This piece carries the gearmotor of an aircraft servo, 0.7 N m, on three posts with 5 mm spigots, 1.8 mm long. An M3 screw through each post clamps the piece there with a 6.9 mm flanged head. From the motor's shaft axis the posts stand at (−17.2, 16.2), (10.3, −12.3) and (25.3, −12.3) mm. The motor's flat face has a 9.94 mm boss round the shaft, 5 mm long, and three M3 threads on an 11.5 mm radius about the can's centre at (−5, 0), at 60°, 180° and 300°. In front, a swinging lever's 2 mm long bush runs on the boss with about 70 N. The bush's rear end lies 3.2 mm from the motor's face, and nothing may stand in its way. Shaft position sets a gear mesh. Yearly need: 400.

Thickness is the main choice, because it is squeezed from both sides. The lever's bush leaves 3.2 mm, so the plate is 3 mm and clears it by 0.2 mm. The boss then still stands 2 mm proud to carry the bush. The motor's screw heads must lie flush: their 90° countersinks go about 1.7 mm deep and leave 1.3 mm of metal under them. A 2 mm plate would leave only 0.3 mm.

The outline is a disc of 16 mm radius against the motor's face, with 10 mm wide arms to the three posts, and no more metal than that.

It is laser-cut from 5052. One jig then reams the 10 mm boss seat and the three 5 mm spigot seats, so the gear centre distance doesn't depend on the laser. The motor centres on its boss. Countersunk heads centre themselves too, so the same jig guides the countersinks. Any error left there can shift the motor only by the boss's play, 0.03 mm to each side.

The part in OpenSCAD (millimetres):

```openscad
// Motor plate.

$fn = 96;
eps = 0.01;

function polar(radius, angle, centre = [0, 0]) =
    centre + radius * [cos(angle), sin(angle)];

M3_CLEAR = 3.4;
COUNTERSINK = 6.72;
AXIS = [38, 44];  // x and z of the output shaft
MODULE = 0.8;
SECOND_CENTRES = 24.2;
MOTOR_TEETH = 18;
WHEEL_TEETH = 36;
FIRST_CENTRES = MODULE * (MOTOR_TEETH + WHEEL_TEETH) / 2;
MESH_ANGLE = 110;
IDLER = polar(-SECOND_CENTRES, MESH_ANGLE, AXIS);
PIVOT = IDLER - [FIRST_CENTRES, 0];
SPIGOT_D = 5;
MOTOR_OFFSET = 5;
MOTOR_BOSS_D = 10;
MOTOR_SCREW_R = 11.5;
centre = [-MOTOR_OFFSET, 0];
MOTOR_SCREWS = [for (a = [60, 180, 300]) polar(MOTOR_SCREW_R, a, centre)];
MOTOR_PLATE_T = 3;
MOTOR_PLATE_R = 16;
SPACERS = [[7.5, 37.5], [35, 9], [50, 9]];
MOTOR_PLATE_HOLES = [for (p = SPACERS) p - PIVOT];

module arm(start, end) {
    hull()
        for (p = [start, end])
            translate(p) circle(r = SPIGOT_D);
}

module outline() {
    upper = MOTOR_PLATE_HOLES[0];
    lower = MOTOR_PLATE_HOLES[1];
    outer = MOTOR_PLATE_HOLES[2];

    difference() {
        union() {
            translate(centre) circle(r = MOTOR_PLATE_R);
            arm(centre, upper);
            arm(centre, lower);
            arm(lower, outer);
        }
        circle(d = MOTOR_BOSS_D);
        for (p = MOTOR_PLATE_HOLES)
            translate(p) circle(d = SPIGOT_D);
    }
}

// 90 degree countersunk hole, open at the top face of the plate
module screw_hole() {
    sink = (COUNTERSINK - M3_CLEAR) / 2;

    translate([0, 0, -eps])
        cylinder(h = MOTOR_PLATE_T + 2 * eps, d = M3_CLEAR);
    translate([0, 0, MOTOR_PLATE_T - sink])
        cylinder(h = sink + eps, r1 = M3_CLEAR / 2, r2 = COUNTERSINK / 2 + eps);
}

difference() {
    linear_extrude(height = MOTOR_PLATE_T) outline();
    for (at = MOTOR_SCREWS)
        translate(at) screw_hole();
}
```
